Connect the piston of a 32 mm air cylinder to the yoke that it drives. All distances run from the piston's front face.

Behind it, the piston has an 8.5 H7 bore, 8 mm long, then a recess for an M8 nut 6.8 mm high. The rod must end within 16 mm, and no air may leak along it through the piston. Ahead, the rod slides in a 12 mm lined bush and a polyurethane seal; retracted, the seal's outer lip sits at 62.4 mm. The yoke's inner face is at 70 mm and its tool face at 84 mm, which the rod must not pass. Two M10 x 1 nuts, 4 mm high, clamp the yoke from both sides, the front one in a recess 6 mm deep.

The push reaches 804 N, with end blows of 2.6 kN. The air may be damp. 4,000 a year.

Damp air and a rubbing seal ask for a smooth rod that does not rust: stainless 303, turned at both ends from bright bar, with the shank ground to 11.96 mm.

The shank keeps its full diameter to 63.5 mm, so the seal's lip at 62.4 mm never runs off it. A 30 degree lead then lets the seal pass on assembly. After a short relief, M10 x 1 runs to 83 mm, 1 mm below the tool face.

The piston bears on the shoulder at zero. An 8.46 mm seat centres it, and a groove there holds a 6.5 x 1 O-ring that shuts the leak path. The M8 end stops at 15.5 mm. At 7 N m the nut pulls about 4.4 kN, more than the end blow, and puts 117 MPa on the 37 mm² left under the O-ring groove.

A 4 mm hexagon socket in the front tip holds the rod while its nuts are run on.

CAD program (build123d, mm):

```python
"""Piston rod."""

import math
from build123d import *

BORE = 32
OUT = 35
ROD_D = 12
FIT = 0.04  # running or slip clearance, off the shaft
EDGE = 0.3  # broken edges and lead-ins
LEAD_ANGLE = 30  # lead-ins that a seal passes
DRILL_POINT = 140
M8 = (8, 1.25, 6.8)
M10_FINE = (10, 1, 9)
THREAD_START = 0.8  # chamfer at the tip of an outside thread
BODY_L = 98
CAP_SUNK = 4.5  # outer face of each cap below the body's end, pressed against its circlip
YOKE_T = 14
YOKE_GAP = 2  # to the body when retracted
REAR_BOSS = 6.5  # outer face to cushion
CUSHION_T = 3
PISTON_L = 16
NUT_ROOM_DEPTH = 8
PISTON_BORE = 8.5
LOCK_NUT_H = 4
PISTON_NUT_H = 6.8
PISTON_NUT_TIP = 0.7
ROD_BARE = 1.5  # between the shank and the lock nut
ROD_SUNK = 1  # tip below the tool face
ROD_LEAD, ROD_RELIEF_D, ROD_RELIEF_W = 1, 8.6, 1.5
SPIGOT_L = PISTON_L - NUT_ROOM_DEPTH + PISTON_NUT_H + PISTON_NUT_TIP
SPIGOT_D, SPIGOT_SEAT = PISTON_BORE - FIT, 5  # centres the piston
SPIGOT_GROOVE_D, SPIGOT_GROOVE_W, SPIGOT_GROOVE_AT = 6.9, 1.5, -2.5
SOCKET_AF, SOCKET_DEPTH, SOCKET_PILOT, SOCKET_DRILLED = 4, 4, 4.1, 5.5  # holds the rod while its nuts are run on
REAR_STOP = CAP_SUNK + REAR_BOSS + CUSHION_T
PISTON_X = REAR_STOP + OUT
YOKE_X = BODY_L + YOKE_GAP + OUT
ROD_X = PISTON_X + PISTON_L
ROD_SHANK = YOKE_X - LOCK_NUT_H - ROD_BARE - ROD_X
ROD_TIP = YOKE_X + YOKE_T - ROD_SUNK - ROD_X


def point_of(d):
    """Length of a drill's point."""
    return d / 2 / math.tan(math.radians(DRILL_POINT / 2))


def lead_of(length):
    """Radial size of a seal's lead-in."""
    return length * math.tan(math.radians(LEAD_ANGLE))


def ramp_between(large, small):
    """Length of a seal's lead-in between two diameters."""
    return (large - small) / 2 / math.tan(math.radians(LEAD_ANGLE))


def flanks(width, middle):
    """The two sides of a groove."""
    return middle - width / 2, middle + width / 2


def section(*points):
    """Half section of a round shape about z, from (diameter, z) points."""
    with BuildSketch(Plane.XZ) as half:
        with BuildLine():
            Polyline(*[(d / 2, z) for d, z in points], close=True)
        make_face()
    return half.sketch


def groove(root, width, middle):
    """Half section of an outside groove about z, in a piece that fits the bore."""
    low, high = flanks(width, middle)
    return section((root, low), (BORE, low), (BORE, high), (root, high))


def cutter(*points):
    """A round hole into -z, from (diameter, depth) points."""
    outline = [(0, 0), *[(d, -depth) for d, depth in points]]
    last_d, floor = outline[-1]
    if last_d:
        outline.append((0, floor))
    with BuildPart() as hole:
        revolve(section(*outline), Axis.Z)
    return hole.part


def spigot_outline():
    """The rod's rear end from its tip to the shoulder: M8 thread and the piston's seat."""
    return [(M8[0] - 2 * THREAD_START, -SPIGOT_L), (M8[0], THREAD_START - SPIGOT_L), (M8[0], -SPIGOT_SEAT),
            (SPIGOT_D, ramp_between(SPIGOT_D, M8[0]) - SPIGOT_SEAT), (SPIGOT_D, 0), (ROD_D - FIT - EDGE, 0)]


shank, thread = ROD_D - FIT, M10_FINE[0]
relief_end, ramp = ROD_SHANK + ROD_RELIEF_W, THREAD_START
with BuildPart() as rod:
    revolve(section((0, -SPIGOT_L), *spigot_outline(), (shank, EDGE / 2),
                    (shank, ROD_SHANK - ROD_LEAD), (shank - 2 * lead_of(ROD_LEAD), ROD_SHANK), (ROD_RELIEF_D, ROD_SHANK),
                    (ROD_RELIEF_D, relief_end), (thread, relief_end), (thread, ROD_TIP - ramp), (thread - 2 * ramp, ROD_TIP), (0, ROD_TIP)), Axis.Z)
    revolve(groove(SPIGOT_GROOVE_D, SPIGOT_GROOVE_W, SPIGOT_GROOVE_AT), Axis.Z, mode=Mode.SUBTRACT)
    with Locations((0, 0, ROD_TIP)):
        add(cutter((SOCKET_PILOT + 2 * EDGE, 0), (SOCKET_PILOT, EDGE), (SOCKET_PILOT, SOCKET_DRILLED),
                   (0, SOCKET_DRILLED + point_of(SOCKET_PILOT))), mode=Mode.SUBTRACT)
    with BuildSketch(Plane.XY.offset(ROD_TIP)):
        RegularPolygon(SOCKET_AF / 2, 6, major_radius=False)
    extrude(amount=-SOCKET_DEPTH, mode=Mode.SUBTRACT)

result = rod.part
```
